A prosthetic hand latches into its forearm socket by twenty 3 mm balls. As the hand is pushed home, the socket's lip drives the balls forward; this part yields with them under a spring, then pushes them back out.

Positions are from the front face of the ball cage:
- Ball centres 2.6 mm behind it, on an 18 mm radius.
- Cage bore 34.6 mm; the part reaches the balls through it.
- A sliding sleeve of 32.94 mm diameter passes through the middle.
- In front of the face lies a counterbore 37.1 mm wide and 1.35 mm deep, in which the part must travel 0.95 mm.
- A wave spring, 33.2 to 36.4 mm across, presses it rearward with 15 N, rising to 24 N. It stands on the floor of a narrower bore beyond the counterbore, 36.6 mm wide and 0.85 mm deep, and reaches through the counterbore to the part, 1.8 mm high at rest; the step between the two bores ends the part's travel.
- Sweat and grease; 200 a year.

The part has to reach through a narrow gap, stop on the cage and take a spring, so it is a thin nose with a flange. The nose is 34.5 mm outside and 33.1 mm inside, which clears the cage by 0.05 mm and the sleeve by 0.08 mm a side. It is 1.25 mm long and ends just short of the resting balls.

The flange is 37 mm across, so the counterbore guides it and the whole spring bears on it. It is 0.4 mm thick: in a 1.35 mm deep counterbore that leaves exactly the 0.95 mm of travel.

The full 24 N is only 1.2 N a ball, so nothing needs hardening. Stainless steel 303 stands sweat and cuts cleanly. The ring is turned, bored and parted off in one chucking, which keeps nose and bore concentric.

The part in CadQuery (millimetres):

```python
"""Ball ring. As the hand is pushed home, the socket's lip rolls the balls forward against this ring, into the sleeve's groove; behind the lip it drives them out again."""

import cadquery as cq

LATCH_D = 33
RING_BORE = LATCH_D + 0.1
RING_LIP_D = 34.5
RING_LIP = 1.25
RING_FLANGE_D = 37
RING_FLANGE = 0.4

result = (
    cq.Workplane("XY")
    .circle(RING_FLANGE_D / 2)
    .circle(RING_BORE / 2)
    .extrude(RING_FLANGE)
    .union(
        cq.Workplane("XY")
        .circle(RING_LIP_D / 2)
        .circle(RING_BORE / 2)
        .extrude(-RING_LIP)
    )
)
```
